A spinal traction chair reclines in two pillow blocks, each on top of a welded upright, and this part joins block to upright. The block's foot is 165 × 48 mm and 17 mm thick, with its axis 42.9 mm above the foot. Two M12 × 35 screws with 2.5 mm washers hold it from above, 60.5 mm fore and aft of the axis. The upright is a 100 × 50 × 6 mm steel tube, long side fore and aft, centred under the block and cut to suit. A cover sheet lies against its outer face, so nothing may project there. Each bearing loads the joint with up to 4 kN, mostly fore and aft. We need 120 a year, for indoor use.

The bearing screws fall outside the 100 mm tube, so the upright needs a plate on top that also holds their threads. I laser-cut it from S235, which welds to the upright and is coated with it.

It measures 180 × 60 × 15 mm. The length carries the whole 165 mm foot. Across, it is flush with the upright's outer face for the cover sheet and stands 10 mm proud inside. The holes therefore sit 5 mm off the plate's centre line, over the tube's middle.

The screws have 35 − 17 − 2.5 = 15.5 mm left, so they fill the 15 mm thread. A 4 kN push at 42.9 mm puts about 1.4 kN into one screw, 10.5 mm beyond the tube wall. That is 15 N m on a 60 × 15 section, or 7 MPa. Thread length sets the thickness, and strength does not.

CAD program (FreeCAD, mm):

```python
"""Saddle."""

import FreeCAD as App
import Part
from FreeCAD import Vector

SIDES = (-1, 1)
BEAM = (100, 50, 4)
PILLOW_BOLTS = 121
SADDLE = (180, 60, 15)

saddle = Part.makeBox(*SADDLE, Vector(-SADDLE[0] / 2, -SADDLE[1] / 2, 0))
corners = [e for e in saddle.Edges if abs(e.CenterOfMass.z - SADDLE[2] / 2) < 1e-6]
saddle = saddle.makeFillet(5, corners)

for s in SIDES:
    place = Vector(s * PILLOW_BOLTS / 2, (SADDLE[1] - BEAM[1]) / 2, 0)
    saddle = saddle.cut(Part.makeCylinder(12 / 2, SADDLE[2], place))

result = saddle
Part.show(result)
```
